The rear of an underwater camera housing needs a removable closure that also carries the camera's inner frame. Sizes are in mm; the datum is the tube's rear end.

- Tube: 98 outside, bore 88. The first 10 of the bore are widened to 89.4. Three M4 countersunk screws enter radially 6.5 from the end. The fine bore reaches 26 deep.
- Inner frame: four M3 pillars on a 37 radius, standing 24 inside the datum.
- Cable entry: M10 thread, 10 long, sealing on a flat face under a 16 hexagon; it leaves sideways.
- Vacuum-test plug: M10, 7 long, head 15, reached from behind.
- Zinc anode: 16 across, on an M4 screw, on the rear face.
- Sea pressure: 3.0 MPa, about 18 kN on the closure.
- No leak may start at a screw hole.
- 40 a year.

With 18 kN pushing it home, the cap needs a shoulder on the tube rather than strong screws. It is turned from 6061-T6 bar: a 98 mm head, 26 mm long, and a spigot that reaches 24 mm into the bore.

Two O-rings sit 14 and 19.5 mm in, beyond the radial screws. A collar fills the tube's wider mouth. The screw holes lie on the wet side of the rings, so they stay blind, with 4 mm left to the 60 mm room inside.

The rear wall is 9 mm thick. As a simply supported disc it sees 1.24 x 3.0 x (30 / 9)² = 41 MPa. The test port at its centre roughly doubles that, still far below a yield of about 275.

A milled flat, 47.5 mm from the axis, gives the cable entry its sealing face. The anode's blind thread sits in the thick rim, outside the room.

CAD program (CadQuery, mm):

```python
"""Camera cap. Its rear face is at z = 0 and z rises into the tube, whose rear end, the brief's datum, lies at z = 26."""

from math import cos, radians, sin
import cadquery as cq


def pitch_circle(radius, count, start=0):
    return [(radius * cos(radians(start + k * 360 / count)), radius * sin(radians(start + k * 360 / count))) for k in range(count)]


GLAND_DEPTH = 1.55
GLAND_W = 2.8
SLIP = 0.03  # a spigot's play on the radius, about H8/e8
RELIEF, COLLAR_PLAY = 0.7, 0.1  # on the radius: a housing's mouth is wider by this, so that O-rings pass the screw holes untouched; the cap's collar fills it
TUBE_MOUTH = 10
SMALL_ENTRY = dict(thread=10, shank=10, flats=16, nut=6, boot=13, length=24)  # potted cable penetrators
TEST_PORT = 10  # the thread through which a housing is vacuum-tested
ZINC_TAP = 9
CAMERA_D = 98
CAMERA_BORE, CAMERA_TUBE, CAMERA_SPIGOT, CAMERA_GLANDS, CAMERA_SCREW = 88, (26, 215), 24, (14, 19.5), 6.5
CAMERA_ROOM = 60
CAMERA_FLAT = 47.5
CAMERA_ENTRY_Z = 16
CAMERA_PILLARS = pitch_circle(37, 4)
CAMERA_ZINC = (36, 0)


def gland(bore, z):
    """The corners, with z rising, of an O-ring groove about z in a spigot for this bore."""
    top, floor = bore / 2 - SLIP, bore / 2 - GLAND_DEPTH
    return [(top, z - GLAND_W / 2), (floor, z - GLAND_W / 2), (floor, z + GLAND_W / 2), (top, z + GLAND_W / 2)]


def collar(bore, z, way, depth):
    """The corners of the step that fills a tube's widened mouth, from a cap's shoulder at z toward its tip."""
    return [(bore / 2 + RELIEF - COLLAR_PLAY, z), (bore / 2 + RELIEF - COLLAR_PLAY, z + way * (depth - 0.2)), (bore / 2 - SLIP, z + way * (depth + 0.8))]


joint, spigot, outer = CAMERA_TUBE[0], CAMERA_BORE / 2 - SLIP, CAMERA_D / 2
end = joint + CAMERA_SPIGOT
room = CAMERA_ROOM / 2

# Turned body, as a half section of (radius, z) corners
section = [
    (0, 0),
    (outer, 0),
    (outer, joint - 0.4),
    (outer - 0.4, joint),
    *collar(CAMERA_BORE, joint, 1, TUBE_MOUTH),
    *[c for z in CAMERA_GLANDS for c in gland(CAMERA_BORE, joint + z)],
    (spigot, end - 1),
    (spigot - 1, end),
    (room + 1, end),
    (room, end - 1),
    (room, 9),
    (0, 9),
]
cap = (
    cq.Workplane("XZ")
    .polyline(section)
    .close()
    .revolve(360, (0, 0), (0, 1))
    .faces("<Z")
    .edges()
    .fillet(5)
)

# Flat for the cable entry
cap = cap.cut(
    cq.Workplane("XY")
    .box(CAMERA_D, CAMERA_D - CAMERA_FLAT, joint, centered=(True, False, False))
    .translate((0, -CAMERA_D, 0))
)
cap = cap.cut(
    cq.Workplane("XZ", origin=(0, -CAMERA_FLAT, CAMERA_ENTRY_Z))
    .circle(SMALL_ENTRY["thread"] / 2)
    .extrude(-20)
)

# Radial screws through the tube
for x, y in pitch_circle(outer, 3, 90):
    face = cq.Plane(origin=(x, y, joint + CAMERA_SCREW), xDir=(0, 0, 1), normal=(x, y, 0))
    cap = cap.cut(cq.Workplane(face).circle(4 / 2).extrude(-15))

# Pillars, test port and zinc
cap = cap.cut(
    cq.Workplane("XY", origin=(0, 0, end)).pushPoints(CAMERA_PILLARS).circle(3 / 2).extrude(-8.5)
)
cap = cap.cut(cq.Workplane("XY").circle(TEST_PORT / 2).extrude(12))
cap = cap.cut(cq.Workplane("XY").center(*CAMERA_ZINC).circle(4 / 2).extrude(ZINC_TAP))

result = cap
```
